- Crossbar at the top of a laboratory frame. A pair of them carries a hanging robot arm and its valve deck.
- The frame is built of 25 mm slotted profile, with 480 mm between its posts.
- Datum: middle of the bar. M6 slot nuts, 16 × 10 × 4 mm, hold the arm's base from below at ±42 mm and the deck from above at ±200 mm. One bar also takes two nuts on top, at -130 and +70 mm.
- Arm, deck, bars and load weigh 7.5 kg together. The valves stand behind both bars, so the back one carries about 8 kg and the front one is lifted slightly.
- Positions must stay adjustable along the bar.
- Four a year.

The frame's own profile is the obvious stock: it matches the posts, and its slots take the nuts anywhere along its length without a drilled hole. Slots on all four sides serve the base below and the deck above at once. Each is 6.5 mm wide at the mouth and 14.4 mm inside.

Strength is no issue. The back bar's 8 kg, all in the middle of 480 mm, would give 78 N × 480 / 4 = 9.4 N m. Even the 9 mm core alone, with its 5 mm bore, would see less than 85 MPa, and the outer walls carry most of the load.

So the only work is a square saw cut at each end, at 480 mm. The nuts slide in from the ends before the bar goes between the posts.

The part in FreeCAD (millimetres):

```python
"""Rail."""

import FreeCAD as App
import Part
from FreeCAD import Vector

RAIL = 25
RAIL_L = 480
RAIL_SLOT, RAIL_LIP, RAIL_ROOM, RAIL_CORE, RAIL_BORE = 6.5, 2.2, 14.4, 9, 5


def rail_outline():
    """The 25-series T-slot section."""
    half, lip = RAIL / 2, RAIL / 2 - RAIL_LIP
    slot = [(half, RAIL_SLOT / 2), (lip, RAIL_SLOT / 2), (lip, RAIL_ROOM / 2), (lip - 1.8, RAIL_ROOM / 2), (RAIL_CORE / 2, RAIL_SLOT / 2 - 0.05)]
    side = [(half, 1 - half), *[(u, -v) for u, v in slot], *slot[::-1], (half, half - 1)]
    return [turn(u, v) for turn in (lambda u, v: (u, v), lambda u, v: (-v, u), lambda u, v: (-u, -v), lambda u, v: (v, -u)) for u, v in side]


points = [Vector(-RAIL_L / 2, y, z) for y, z in rail_outline()]
profile = Part.Face(Part.makePolygon(points + points[:1]))
rail = profile.extrude(Vector(RAIL_L, 0, 0))
bore = Part.makeCylinder(RAIL_BORE / 2, RAIL_L + 2, Vector(-RAIL_L / 2 - 1, 0, 0), Vector(1, 0, 0))

result = rail.cut(bore)
Part.show(result)
```
